Two of a toy quadcopter's four rotors turn clockwise seen from above, and each has two of these blades, so 1.2 million are needed a year. From the rotor axis at the top of the motor pod, each blade swings 90° either way on a 3 mm post 7.5 mm out, in a gap between hub plates from 5.5 to 7.3 mm up, with a stop block 4.55 mm from the axis and the lower plate reaching out to 13.2 mm; the tip may reach 62 mm, and the arm below rises from 1.2 mm under the datum at the axis to 3.5 mm above it at 47 mm and 4 mm at 62 mm. At 7,300 rpm a blade lifts 0.28 N, it will hit furniture and fingers, and owners must know it by touch from the anticlockwise kind.

A blade that hits furniture should bend and spring back, so I mould it in polypropylene.

The root is an eye with a 3.2 mm hole, free on its post, and 1.68 mm thick in the 1.8 mm gap. The blade can swing, yet it hardly droops at rest.

Beyond the hub the chord widens to about 16 mm at a radius of 21 mm, then narrows to about 8 mm at the tip. The pitch falls from about 15° to 12° along the way, because the tip moves faster. The section is arched and about 1 mm thick, with 0.7 mm edges that fill in the mould and aren't sharp.

The blade rises by about 2 mm toward its tip, as the arm below it rises too. Held level, its trailing edge clears the arm by about 2 mm.

A dimple of 1.4 mm under the root marks the clockwise hand.

The model, in FreeCAD:

```python
"""Blade B."""

import math
import FreeCAD as App
import Part
from FreeCAD import Vector

PLAY = 0.1
LEAD_IN = 0.3
DIMPLE_D = 1.4
DIMPLE_DEPTH = 0.3
DIMPLE_R = 14.6
HUB_Z = (4.3, 5.5, 7.3, 8.5)
PIVOT_R = 7.5
EYE_R = 2.9
EYE_PLAY = 0.06
POST_D = 3
BLADE = [(9.5, 2.4, 6.4, -2.4, 6.4, 0.02, 1.2), (11.8, 2.6, 6.4, -2.6, 6.4, 0.03, 1.3), (14.5, 5.6, 6.7, -4.6, 5.6, 0.15, 1.3), (17.5, 7.4, 7.1, -6.5, 4.2, 0.5, 1.2),
         (21, 7.7, 7.7, -8.3, 3.4, 0.9, 1.1), (40, 6, 8.8, -6.3, 5.7, 0.8, 1), (62.5, 3.9, 9.1, -3.9, 7.4, 0.45, 0.8)]
PROP_R, BLADE_EDGE, BLADE_STATIONS, TIP_R = 62, 0.7, 20, 1.5


def tan(degrees):
    return math.tan(math.radians(degrees))


def outline(points, level, r):
    """The closed wire through points, at a height, with corners of radius r."""
    points = [Vector(x, y, level) for x, y in points]
    corners = []
    for a, b, c in zip([points[-1], *points], points, [*points[1:], points[0]]):
        u, v = (a - b).normalize(), (c - b).normalize()
        half = u.getAngle(v) / 2
        run, rise = r / math.tan(half), r / math.sin(half) - r
        corners.append([b + u * run, b + (u + v).normalize() * rise, b + v * run])
    edges = []
    for this, following in zip(corners, [*corners[1:], corners[0]]):
        edges.append(Part.Arc(*this).toShape())
        edges.append(Part.LineSegment(this[2], following[0]).toShape())
    return Part.Wire(edges)


def post(x, y, root, tip, d, angle):
    """A boss, or the pin of a hole, whose diameter is given at its tip."""
    way = Vector(0, 0, math.copysign(1, root - tip))
    length = abs(root - tip)
    return Part.makeCone(d / 2, d / 2 + length * tan(angle), length, Vector(x, y, tip), way)


def blade_rows():
    """Sections at even steps along the blade, a little smoothed."""
    def row(r):
        a, b = next((pair for pair in zip(BLADE, BLADE[1:]) if r <= pair[1][0]), BLADE[-2:])
        return [u + (v - u) * (r - a[0]) / (b[0] - a[0]) for u, v in zip(a, b)]
    first, last = BLADE[0][0], BLADE[-1][0]
    radii = [first + (last - first) * k / (BLADE_STATIONS - 1) for k in range(BLADE_STATIONS)]
    return [[sum(values) / 3 for values in zip(row(r - 0.6), row(r), row(r + 0.6))] for r in radii]


def blade_line(row, hand, share=0):
    """Leading edge, middle and trailing edge of a section, on its upper (share 1) or lower face, or between them."""
    r, y0, z0, y1, z1, camber, thick = row
    heights = (z0 + share * BLADE_EDGE / 2, (z0 + z1) / 2 + camber + share * thick / 2, z1 + share * BLADE_EDGE / 2)
    return [Vector(r - PIVOT_R, hand * y, z) for y, z in zip((y0, (y0 + y1) / 2, y1), heights)]


def spline(points):
    curve = Part.BSplineCurve()
    curve.interpolate(Points=points, Parameters=[0.0, 1.0, 2.0])
    return curve.toShape()


def eye():
    """The slot-shaped plate around the pivot."""
    z, length = HUB_Z[1] + EYE_PLAY, 3
    profile = Part.Wire([
        Part.LineSegment(Vector(0, -EYE_R, z), Vector(length, -EYE_R, z)).toShape(),
        Part.Arc(Vector(length, -EYE_R, z), Vector(length + EYE_R, 0, z), Vector(length, EYE_R, z)).toShape(),
        Part.LineSegment(Vector(length, EYE_R, z), Vector(0, EYE_R, z)).toShape(),
        Part.Arc(Vector(0, EYE_R, z), Vector(-EYE_R, 0, z), Vector(0, -EYE_R, z)).toShape(),
    ])
    return Part.Face(profile).extrude(Vector(0, 0, HUB_Z[2] - HUB_Z[1] - 2 * EYE_PLAY))


def blade(hand):
    """About its pivot, with heights from the top of the motor pod. Hand 1 turns anticlockwise seen from above."""
    sections = []
    for row in blade_rows():
        top, under = blade_line(row, hand, 1), blade_line(row, hand, -1)[::-1]
        sections.append(Part.Wire([spline(top), Part.LineSegment(top[2], under[0]).toShape(), spline(under),
            Part.LineSegment(under[2], top[0]).toShape()]))
    tip, half = PROP_R - PIVOT_R - 0.2, BLADE[-1][1]
    part = Part.makeLoft(sections, True, False, False, 8)
    limits = outline([(-20, -25), (tip - 12, -half - 6), (tip - 2.5, -half - 0.8), (tip, 0.8 - half), (tip, half - 0.8), (tip - 2.5, half + 0.8), (tip - 12, half + 6),
        (-20, 25)], 0, TIP_R)
    part = part.common(Part.Face(limits).extrude(Vector(0, 0, 10)))
    part = part.fuse(eye()).removeSplitter()
    part = part.cut(Part.makeCylinder(POST_D / 2 + PLAY, 10))
    return part.cut(post(0, 0, HUB_Z[1], HUB_Z[1] + LEAD_IN, POST_D + 2 * PLAY, 35))


def blade_dimple():
    return post(DIMPLE_R - PIVOT_R, 0, HUB_Z[0], HUB_Z[1] + DIMPLE_DEPTH + 0.2, DIMPLE_D, 3)


left = blade(1).cut(blade_dimple())
right = left.mirror(Vector(0, 0, 0), Vector(0, 1, 0))

result = right
Part.show(result)
```
